This ring closes the top of a prosthetic forearm and carries the turning hand. Datum: tube axis, rim at z = 0, downward negative.

- Tube: 55 mm outside, bored 52.4 mm for 14 mm below its end at z = −1; 2.7 mm screw holes at z = −6.5, at 35°, 90° and 145° from +X.
- Hand: a 46 mm spigot reaching z = −2.5, on a friction washer 46.6 × 37 × 1 mm, pressed down with 330 N.
- Pivot bush: 15 mm outside, 14.8 mm long, with a 26 × 1 mm flange below.
- Stop pin on the hand: 4 mm, at radius 12.5 mm, tip at z = −5.7; it swings 165° each way from +Y and brings up to 400 N.
- Electronics chassis, hung below: M2.5 screws at (±16.3, 5).

Leaning on the fingers bends the pivot with 25 N m. Rain must not enter the tube. Build rate: 200 yearly.

Almost every surface here is round about one axis, so I turn the ring from 6061, then mill the stop groove and drill. It is left plain.

The 25 N m sets the hub. It is 15 mm long and 26 mm across, so it supports the whole bush and its flange. A 47 mm recess, 3.5 mm deep, takes the washer and the hand's spigot.

Below it a 6 mm web carries the threads: three radial M2.5 holes at z = −6.5, in the middle of its thickness, and two upright ones for the chassis. The stop groove is 4.4 mm wide and 2.7 mm deep, which leaves 0.5 mm under the pin.

The spigot is 52.32 mm across, a slip fit in the tube. An O-ring groove with a 49.2 mm root lies at z = −11, below the screws, so water that creeps in along them stops there. Under the web the skirt is bored to 45 mm to save weight, leaving 2.1 mm behind the groove.

The model, in CadQuery:

```python
"""Wrist ring. Its hub holds the stud over one diameter: leaning on the fingertips with 200 N puts under 65 MPa on the bush."""

from math import cos, degrees, radians, sin
import cadquery as cq


def polar(radius, lean):
    return (radius * sin(radians(lean)), radius * cos(radians(lean)))


RUN = 0.04  # off the shaft of a running or slip fit
LEAD_IN = 0.3
RIM = 183
TUBE_D = 55
TUBE_SEAT_D = 52.4
O_GROOVE_W = 2.5
LIP_T, WRIST_H, SKIRT_BORE, RECESS_D, RECESS_H, WEB_T, HUB_L = 1, 14, 45, 47, 3.5, 6, 15
WRIST_SCREW_Z, WRIST_SCREW_ANGLES, WRIST_TAP_DEPTH = -6.5, (35, 90, 145), 6.5
WRIST_SEAL_Z, WRIST_GROOVE_D = -11, 49.2  # an O-ring shuts the tube below the screws
WRIST_BUSH_D = 15
THRUST_D = 26
WRIST_TURN = 165
STOP_R = 12.5
STOP_D = 4
TRACK_W = 4.4
TRACK_H = 2.7
EAR_SCREW = (16.3, 5)
WEB_Z = RIM - RECESS_H - WEB_T
HUB_Z = RIM - RECESS_H - HUB_L


def ring_groove(outside, root, z):
    """Corners of an O-ring's groove at that height, from above."""
    upper, lower = z + O_GROOVE_W / 2, z - O_GROOVE_W / 2
    return [(outside / 2, upper), (root / 2, upper), (root / 2, lower), (outside / 2, lower)]


def stop_track():
    """The arc in which the stop pin runs; the land between its ends lies on -Y."""
    end = WRIST_TURN - degrees((TRACK_W - STOP_D) / 2 / STOP_R)
    inner, outer = STOP_R - TRACK_W / 2, STOP_R + TRACK_W / 2
    return (
        cq.Workplane("XY", origin=(0, 0, -RECESS_H))
        .moveTo(*polar(inner, -end))
        .threePointArc((0, inner), polar(inner, end))
        .tangentArcPoint(polar(outer, end), relative=False)
        .threePointArc((0, outer), polar(outer, -end))
        .tangentArcPoint(polar(inner, -end), relative=False)
        .close()
        .extrude(-TRACK_H)
    )


spigot, web, hub = TUBE_SEAT_D - 2 * RUN, WEB_Z - RIM, HUB_Z - RIM
groove = ring_groove(spigot, WRIST_GROOVE_D, WRIST_SEAL_Z)
section = [
    (RECESS_D / 2, -LEAD_IN),
    (RECESS_D / 2 + LEAD_IN, 0),
    (TUBE_D / 2 - 0.5, 0),
    (TUBE_D / 2, -0.5),
    (TUBE_D / 2, -LIP_T),
    (spigot / 2, -LIP_T),
    *groove,
    (spigot / 2, -WRIST_H + 0.5),
    (spigot / 2 - 0.5, -WRIST_H),
    (SKIRT_BORE / 2, -WRIST_H),
    (SKIRT_BORE / 2, web),
    (THRUST_D / 2, web),
    (THRUST_D / 2, hub + LEAD_IN),
    (THRUST_D / 2 - LEAD_IN, hub),
    (WRIST_BUSH_D / 2 + LEAD_IN, hub),
    (WRIST_BUSH_D / 2, hub + LEAD_IN),
    (WRIST_BUSH_D / 2, -RECESS_H),
    (RECESS_D / 2, -RECESS_H),
]
part = cq.Workplane("XZ").polyline(section).close().revolve(360, (0, 0), (0, 1))
part = part.cut(stop_track())

ear_holes = (
    cq.Workplane("XY", origin=(0, 0, -RECESS_H))
    .pushPoints([(way * EAR_SCREW[0], EAR_SCREW[1]) for way in (-1, 1)])
    .circle(2.5 / 2)
    .extrude(-WEB_T)
)
part = part.cut(ear_holes)

screw_hole = cq.Workplane("YZ", origin=(spigot / 2, 0, WRIST_SCREW_Z)).circle(2.5 / 2).extrude(-WRIST_TAP_DEPTH)
for angle in WRIST_SCREW_ANGLES:
    part = part.cut(screw_hole.rotate((0, 0, 0), (0, 0, 1), angle))

result = part
```
